- Turns a siren's gear train one way only: the crank shaft carries it, and it pushes a sprung pawl on the wheel beside it. When the wheel overruns, the pawl must ride over it.
- Shaft: 14.95 mm round with two flats 12.2 mm apart, 5 mm long, ending at a shoulder.
- Pawl: 4.5 mm thick, pivoted 22.3 mm from the shaft's axis; its square nose can drop to 12 mm from the axis.
- The pawl's pivot end leaves room to a radius of 16 mm.
- The crank may turn 40° at most before it drives.
- Load: 10 Nm.
- Packed in grease, in a closed case.
- 10,000 a year.

Ten teeth give 36° of free crank, and the play on the shaft's flats up to 2.7° more: 38.7°, inside the 40° allowed. Each has a radial face from 12 to 14.5 mm radius, which meets the pawl's square nose, and a sloping back that lifts the pawl when the wheel overruns.

At the middle of that face, 10 Nm makes 760 N. The outline is the same all along the axis, so the piece is pressed and sintered in steel. It is hardened against the pawl's blows, and impregnated with oil.

The bore repeats the shaft's two flats with 0.2 mm of play, which needs no machining. With 5 mm of thickness the flats' edges see about 160 MPa. Below the tooth roots 4.4 mm of wall remains. The teeth's corners are rounded by 0.3 mm; the bore's four are left sharp.

The model, in OpenSCAD:

```openscad
// Ratchet.

$fn = 96;

LOOSE = 0.2;
JOURNAL_D = 15;
RATCHET_FLATS = 12.2;
RATCHET_TEETH = 10;
RATCHET_R = 14.5;
RATCHET_ROOT = 12;
RATCHET_T = 5;
FILLET = 0.3;

function polar(r, angle) = [r * cos(angle), r * sin(angle)];

// The section of a round bar with two flats.
module flatted(d, flats) {
    intersection() {
        circle(d = d);
        square([d + 1, flats], center = true);
    }
}

// Rounds the outer corners, then the inner ones.
module rounded(r) {
    offset(r = -r) offset(delta = r)
        offset(r = r) offset(delta = -r)
            children();
}

linear_extrude(RATCHET_T)
    difference() {
        rounded(FILLET)
            polygon([
                for (i = [0 : RATCHET_TEETH - 1], r = [RATCHET_ROOT, RATCHET_R])
                    polar(r, 90 + 360 * i / RATCHET_TEETH)
            ]);
        flatted(JOURNAL_D + LOOSE, RATCHET_FLATS + LOOSE);
    }
```
